In a touch probe, pairs of steel balls act as switch contacts. This piece joins a ball of one pair to a ball of the next, so that the switches are in series. Positions are from the probe's axis and the floor's underside.

- The two balls are 4 mm across, with centres on radius 11.76 mm, 47.9° to each side of the middle line, 3.53 mm up. The joint is soldered.
- The balls stand in a plastic floor 4 mm thick. The piece must lie below its top face, in a groove cut to suit.
- Between the balls the floor has a central hole of 7.5 mm radius and, on the middle line, an opening that starts at radius 11.5 mm. Leave at least 1 mm of floor toward each.
- Current: about 1 mA.
- 20 a year.

One milliampere asks nothing of the section, so the wire is chosen for bending and soldering: bare copper, 0.8 mm, bent to a bow.

The short way between the balls runs inside the opening and outside the central hole. A bow of 9.39 mm radius keeps 1.5 mm from the hole and 1.7 mm from the opening, measured from the wire's surface.

The same radius lays the wire against the inner side of both balls, at a height of 3.2 mm: the centres are then 2.4 mm apart, half of 4 + 0.8 mm. The wire's top is at 3.6 mm, below the floor's face.

The bow spans 96°, which brings it level with both balls. A straight tail of 0.8 mm runs on past each, so solder can wet the wire on both sides of the point of contact.

The model, in FreeCAD:

```python
"""Link. A bow of bare copper wire about the origin, from a ball of one seat to a ball of the next. z = 0 at the wire's axis, 3.2 above the floor's underside; x runs along the middle line."""

import math
import FreeCAD as App
import Part
from FreeCAD import Vector

WAYS = 3
STEP = 360 // WAYS
SEAT_START = STEP // 2
FLOOR_T = 4  # deep enough to hold the balls above their middles
BALL_D = 4
PIN_D = 3
CONTACT_ANGLE = 45
SEAT_R = 11.5
PIN_Z = 6  # axis of the pin that lies on each pair of balls
BALL_SIDE = (BALL_D + PIN_D) / 2 * math.sin(math.radians(CONTACT_ANGLE))
BALL_Z = PIN_Z - (BALL_D + PIN_D) / 2 * math.cos(math.radians(CONTACT_ANGLE))
BALL_R = math.hypot(SEAT_R, BALL_SIDE)
BALL_ANGLE = SEAT_START - math.degrees(math.atan2(BALL_SIDE, SEAT_R))  # to each side of the middle line
WIRE_D, LINK_WIRE, LINK_TAIL = 1.4, 0.8, 0.8  # 24 AWG lead, and bare links
WAY_DEPTH = 1.5
WAY_Z = FLOOR_T - WAY_DEPTH + WIRE_D / 2
LINK_R = round(BALL_R - math.sqrt(((BALL_D + LINK_WIRE) / 2) ** 2 - (BALL_Z - WAY_Z) ** 2), 2)
LINK_ANGLE = round(2 * BALL_ANGLE)

origin, z_axis = Vector(0, 0, 0), Vector(0, 0, 1)
half = math.radians(LINK_ANGLE / 2)
start = Vector(LINK_R * math.cos(half), -LINK_R * math.sin(half), 0)
start_dir = Vector(math.sin(half), math.cos(half), 0)
end_dir = Vector(-math.sin(half), math.cos(half), 0)

section = Part.Face(Part.Wire(Part.Circle(start, start_dir, LINK_WIRE / 2).toShape()))
bow = section.revolve(origin, z_axis, LINK_ANGLE)
start_tail = section.extrude(start_dir * -LINK_TAIL)
end_tail = section.rotated(origin, z_axis, LINK_ANGLE).extrude(end_dir * LINK_TAIL)
link = bow.fuse([start_tail, end_tail]).removeSplitter()

result = link
Part.show(result)
```
